A robot's plastic deck, 3 mm thick, carries an emergency stop button with an antenna fin on either side. People hit that button hard. This part backs the deck from below. The button's axis is the datum, and all holes lie on one line across the robot.

- Button: 22 mm thread; its nut beneath is 32.3 mm across the corners.
- Fins: 112 mm to each side. Each has a cable that needs a 12 mm passage, and two 3.5 mm screws, 14 mm either side of it, driven from below.
- The deck's side walls are about 165 mm away on each side.
- Load: 200 N straight down on the button.
- Damp air, no direct rain.
- 100 a year.

A flat plate would bend along with the deck, so I fold a channel from 2 mm 5052: 280 mm long, 44 mm wide and 12 mm deep, flanges down. It takes the push outward, toward the deck's side walls, and the screws of both fins hold it.

Held only at its ends, it sees 200 x 280 / 4 = 14,000 N mm. At the 22.4 mm button hole, its weakest place, the section modulus is about 131 mm³. That gives 107 MPa, against a yield of about 190.

The width comes from the nut. Between the bends 36 mm stay flat, and the nut needs 32.3. The fins' 12 mm cable holes and 4.5 mm screw holes are cut in the same laser pass, so two bends finish the shape and no tool is needed.

The model, in build123d:

```python
"""Deck stiffener. A channel under the stop button and both fins; it leads a blow on the button toward the deck's side walls."""

import math
from build123d import *

THIN_SHEET = 2
FIN_X = 112
STOP_HOLE, FIN_CABLE_HOLE, FIN_SCREW_X, STIFFENER = 22, 12, 14, (280, 44, 12)
CLEAR = {2.5: 2.9, 3: 3.4, 4: 4.5, 5: 5.5, 6: 6.6, 6.35: 7, 8: 9}
Z = Vector(0, 0, 1)
UNDER = (Align.CENTER, Align.CENTER, Align.MAX)


def two(x, y=0):
    return [(x, y), (-x, y)]


def with_mirror(points):
    """The points, then their mirror images across the second axis, in the order that closes the figure."""
    return points + [(-p[0], *p[1:]) for p in reversed(points) if p[0]]


def outline(points, plane=Plane.XY):
    """A face through corner points. A third number rounds that corner, or chamfers it if negative."""
    if sum(a[0] * b[1] - a[1] * b[0] for a, b in zip(points, points[1:] + points[:1])) < 0:
        points = points[::-1]
    spots, corners, edges = [Vector(*p[:2]) for p in points], [], []
    for k, here in enumerate(spots):
        back, on = (spots[k - 1] - here).normalized(), (spots[(k + 1) % len(spots)] - here).normalized()
        size, half = (*points[k], 0)[2], math.radians(back.get_angle(on)) / 2
        cut = size / math.tan(half) if size > 0 else -size
        corners.append((here + back * cut, here + (back + on).normalized() * (size / math.sin(half) - size) if size > 0 else None, here + on * cut))
    for k, (start, middle, end) in enumerate(corners):
        if (start - corners[k - 1][2]).length > 1e-6:
            edges.append(Edge.make_line(corners[k - 1][2], start))
        if (end - start).length > 1e-6:
            edges.append(Edge.make_line(start, end) if middle is None else Edge.make_three_point_arc(start, middle, end))
    return Face(Wire(edges)).transform_shape(plane.reverse_transform)


def shifted(points, by, closed=False):
    """The line through the points, moved to its left, with its radii grown or shrunk to suit."""
    spots, moved, last = [Vector(*p[:2]) for p in points], [], len(points) - 1
    for k, here in enumerate(spots):
        before = (here - spots[k - 1] if k or closed else spots[1] - here).normalized()
        after = (spots[(k + 1) % len(spots)] - here).normalized() if k < last or closed else before
        spot = here + Z.cross(before + after) * (by / (1 + before.dot(after)))
        moved.append((spot.X, spot.Y, *[r - math.copysign(1, before.cross(after).Z) * by for r in points[k][2:]]))
    return moved


def folded(points, thickness, plane):
    """The section of a bent sheet: one face follows the points, the metal lies to their left."""
    return outline(points + shifted(points, thickness)[::-1], plane)


def pattern(place, spots):
    """Places of holes or screws on a plane; their z points out of the work."""
    return [place * Pos(*spot) for spot in spots]


def raised(places, by):
    return [place * Pos(0, 0, by) for place in places]


def holes(places, d, depth, start=0):
    with Locations(*raised(places, -start)):
        Cylinder(d / 2, depth, align=UNDER, mode=Mode.SUBTRACT)


length, width, depth = STIFFENER
with BuildPart() as stiffener:
    extrude(folded(with_mirror([(width / 2, -depth), (width / 2, 0, 2 * THIN_SHEET)]), THIN_SHEET, Plane.YZ), length / 2, both=True)
    holes([Pos()], STOP_HOLE + 0.4, THIN_SHEET)
    for fin in pattern(Pos(), two(FIN_X)):
        holes([fin], FIN_CABLE_HOLE, THIN_SHEET)
        holes(pattern(fin, two(FIN_SCREW_X)), CLEAR[4], THIN_SHEET)

result = stiffener.part
```
